Two links in a 1,000 V switch join the cranks on its drive shaft to the insulating crossbar that swings the blades. They work side by side, one in each gap between poles. Positions are from the crossbar's axis with the switch closed.

- Crossbar end: the link turns on a 12 mm plastic bush, between shoulders 3 mm apart.
- Crank end: a 6 mm pin, 92.0 mm behind and 21.4 mm above, in a fork with a 3 mm gap.
- In the way: the 12 mm drive shaft, 65 mm behind and 2.5 mm above. The link comes nearest to it when closed.
- Mounting panel: 102 mm behind. The link comes nearest to it, too, when closed.
- Motion: the crank turns 95 degrees and the crossbar 55 degrees about its hinge.
- Load: a link normally carries about 225 N, but 1.85 kN if the middle pole jams just short of closed, or up to 5.5 kN if an outer one does.
- Sides: moulded bodies stand 10 mm from the link's middle plane.
- Dry indoor air, greased yearly.
- Quantity: 20,000 a year.

A straight link cannot pass the shaft. The line between its two eyes runs 12 mm from the shaft's axis, while half an 18 mm link plus the shaft's radius needs 15 mm. So the link climbs at 25 degrees for 72 mm to a knee above the shaft, then drops to the crank pin. This leaves about 10 mm of air between link and shaft when closed. The crank end, 16 mm wide, then stops 2 mm short of the panel.

The knee costs strength, because the force no longer runs along the steel. Where the arm meets the knee's 15 mm inner radius, it lies 12.9 mm off the line of force. There, 1,850 N x 12.9 mm on an 18 x 2.5 mm section bends it with 177 MPa, and the direct load adds 41 MPa. S355 carries the sum, 218 MPa, but not the 5.5 kN, so a jam must not be forced.

The link is flat, so a die pierces both eyes in one stroke, which fixes their distance, and then blanks it. It is zinc plated. The eyes are 12.2 and 6.2 mm for free turning, and 2.5 mm sheet has 0.5 mm of side play in both 3 mm gaps.

The part in OpenSCAD (millimetres):

```openscad
// Link.

$fn = 96;

PLAY = 0.2;  // pin and bush in punched holes
PLATE_L = 120;
PLATE_GAP = 35;
MID_Z = PLATE_L + PLATE_GAP / 2;
HINGE_Y = -40;
HINGE_AT = 31;
HINGE_Z = PLATE_L - HINGE_AT;
BAR_AT = 46;
SHAFT_Y = 25;
CRANK_L = 33;
CRANK_RISE = 35;  // closed, the crank points back, 22 degrees short of dead centre
CRANK_TIP = 16;
PIN_D = 6;
PIN_Y = SHAFT_Y + CRANK_L * cos(CRANK_RISE);
PIN_Z = MID_Z + CRANK_L * sin(CRANK_RISE);
BAR_Z = HINGE_Z + BAR_AT;
LINK_W = 18;
LINK_T = 2.5;
LINK_ARM = 72;
LINK_RISE = 25;  // the link rises to a knee over the shaft
KNEE_R = 15;
LINK_KNEE = LINK_ARM * [cos(LINK_RISE), sin(LINK_RISE)];
LINK_PIN = [PIN_Y - HINGE_Y, PIN_Z - BAR_Z];  // and falls from there to the crank
BUSH_D = 12;
LINK_EYE = BUSH_D + PLAY;
eps = 0.01;

// A face round two eyes of these widths, the first at the origin and the second along x.
module lever(length, near, far) {
    hull() {
        circle(d = near);
        translate([length, 0]) circle(d = far);
    }
}

tail = LINK_PIN - LINK_KNEE;

module outline() {
    // round the inner corner under the knee
    offset(r = -KNEE_R) offset(delta = KNEE_R) union() {
        rotate(LINK_RISE) lever(LINK_ARM, LINK_W, LINK_W);
        translate(LINK_KNEE)
            rotate(atan2(tail[1], tail[0]))
                lever(norm(tail), LINK_W, CRANK_TIP);
    }
}

module link() {
    difference() {
        linear_extrude(height = LINK_T) outline();
        translate([0, 0, -eps])
            cylinder(d = LINK_EYE, h = LINK_T + 2 * eps);
        translate([LINK_PIN[0], LINK_PIN[1], -eps])
            cylinder(d = PIN_D + PLAY, h = LINK_T + 2 * eps);
    }
}

link();
```
